Under a probe station's wafer chuck lie a gear, guides and motors. A cover must keep ink and wafer chips out of them. Datum: the chuck's axis, and the top edges of two side plates; x right, y back.
- Side plates: M4 threads in their top edges at x ±25, y ±69.
- Below: the gear, 122 across, and its motor, out to x 93, rise to 1.5 under the datum. At probing height the gear's teeth lie 4.5 to 12.5 under it. Another motor, lower down, ends at x -133.
- Through the middle: a round skirt of 78 that turns and moves from 5 below to 5 above the datum. What it carries stays 7 above.
- Two 4 mm hoses and a thin lead go down behind the chuck, to the right of x 41.
- Posts beside the stage limit it to x -140 and 113.
- It rides on a stage that accelerates at 5 m/s².
- Yearly need: 60.

This is a shallow tray turned upside down, 230 x 180 and 20 high, cut by laser from 1.5 mm sheet and bent on four sides. The flanges stiffen the flat top. They reach 18.5 below the side plates' edges, so at probing height they also screen the gear's teeth from the side.

Because it is carried by a fast stage, I use aluminium: about 50 000 mm² x 1.5 x 2.7 g/cm³ = 0.2 kg, against 0.6 in steel. 5052 takes a bend of one thickness inside radius without cracking.

The middle hole is 82, which leaves 2 round the skirt. Being round, it suits every angle of the chuck. A slot of 44 x 18 at the rear right lets hoses and lead down past the side plate. Four 4.5 mm holes take the M4 screws.

In x the tray runs from -125 to 105. That leaves 15 and 8 to the posts, and only the last 8 of the lower motor stays uncovered.

The model, in build123d:

```python
"""Stage cover."""

from math import hypot
from build123d import *

WAYS = {"+X": (1, 0, 0), "-X": (-1, 0, 0), "+Y": (0, 1, 0), "-Y": (0, -1, 0), "+Z": (0, 0, 1), "-Z": (0, 0, -1)}
CENTRE = [(0, 0)]
CUT = Mode.SUBTRACT


def both(half, middle=0):
    return middle - half, middle + half


def grid(us, vs):
    return [(u, v) for u in us for v in vs]


def square(side, centre=(0, 0)):
    return grid(both(side / 2, centre[0]), both(side / 2, centre[1]))


def around(centres, pattern):
    return [(a + u, b + v) for a, b in centres for u, v in pattern]


CLEAR = {2: 2.4, 2.5: 2.9, 3: 3.4, 4: 4.5, 5: 5.5, 6: 6.6, 8: 9, 10: 11}
SHEET = 1.5
LIP = 20
GUIDES = {15: {"rail": (15, 12.5), "pitch": 60, "m": 4, "sunk": 5.3, "block": (56, 34), "under": 4.5, "high": 24, "holes": square(26), "deep": 6},
          12: {"rail": (12, 8), "pitch": 25, "m": 3, "sunk": 4.5, "block": (45, 27), "under": 3, "high": 13, "holes": square(20), "deep": 3.5},  # as MGN12H
          9: {"rail": (9, 6.5), "pitch": 20, "m": 3, "sunk": 3.5, "block": (29, 20), "under": 2, "high": 10, "holes": grid(both(5), both(7.5)), "deep": 3}}  # as MGN9C
LIFT_BLOCK = (90, 100, 65)
SIDE_PLATE_T = 12
COVER_SCREWS = grid(both(25), [0])
SIDE_PLATES = grid([0], both(LIFT_BLOCK[1] / 2 + GUIDES[12]["high"] + SIDE_PLATE_T / 2))
CUP_D = 66
COVER_XS = (-125, 105)
COVER_HALF = 90


def raise_sketch(sketch, axis, span, mode):
    low, high = sorted(span)
    plane = {"X": Plane.YZ.offset(low), "Y": Plane.XZ.offset(-low), "Z": Plane.XY.offset(low)}[axis]
    extrude(plane * sketch, amount=high - low, dir=WAYS["+" + axis], mode=mode)


def outline_of(corners):
    """A sketch through corners (u, v) or (u, v, radius)."""
    with BuildSketch(mode=Mode.PRIVATE) as sketch:
        Polygon(*[c[:2] for c in corners], align=None)
        for u, v, radius in (c for c in corners if len(c) == 3):
            fillet(sketch.vertices().sort_by_distance((u, v, 0))[0], radius)
    return sketch.sketch


def prism(axis, span, corners, mode=Mode.ADD):
    raise_sketch(outline_of(corners), axis, span, mode)


def pads(size, axis, span, points=CENTRE, r=0, mode=Mode.ADD):
    """Rectangles with corner radius r, centred on the points and extruded."""
    with BuildSketch(mode=Mode.PRIVATE) as sketch:
        with Locations(*points):
            RectangleRounded(*size, r) if r else Rectangle(*size)
    raise_sketch(sketch.sketch, axis, span, mode)


def boss(d, axis, span, points=CENTRE, mode=Mode.ADD):
    with BuildSketch(mode=Mode.PRIVATE) as sketch:
        with Locations(*points):
            Circle(d / 2)
    raise_sketch(sketch.sketch, axis, span, mode)


def drill(d, axis, span, points=CENTRE):
    boss(d, axis, span, points, CUT)


def folded(axis, span, path, t=SHEET):
    """Sheet that lies to the right of a path of square bends; a third number at a corner is its inside radius."""
    ways = [((b[0] - a[0]) / hypot(b[0] - a[0], b[1] - a[1]), (b[1] - a[1]) / hypot(b[0] - a[0], b[1] - a[1])) for a, b in zip(path, path[1:])]
    face, back = [], []
    for corner, before, after in zip(path, [(0, 0), *ways], [*ways, (0, 0)]):
        u, v, inside = (*corner, t)[:3]
        turn = round(before[0] * after[1] - before[1] * after[0])
        face_radius, back_radius = {-1: ([inside + t], [inside]), 0: ([], []), 1: ([inside], [inside + t])}[turn]
        face.append((u, v, *face_radius))
        back.append((u + t * (before[1] + after[1]), v - t * (before[0] + after[0]), *back_radius))
    prism(axis, span, face + back[::-1])


(left, right), y, bend = COVER_XS, COVER_HALF, 2 * SHEET
with BuildPart() as cover:
    folded("Y", both(y - bend), [(left, SHEET - LIP), (left, SHEET), (right, SHEET), (right, SHEET - LIP)])
    folded("X", (left + bend, right - bend), [(-y, SHEET - LIP), (-y, SHEET), (y, SHEET), (y, SHEET - LIP)])
    drill(CUP_D + 16, "Z", (0, SHEET))
    drill(CLEAR[4], "Z", (0, SHEET), around(SIDE_PLATES, COVER_SCREWS))
    pads((44, 18), "Z", (0, SHEET), [(58, y - 17)], r=8, mode=CUT)

result = cover.part
```
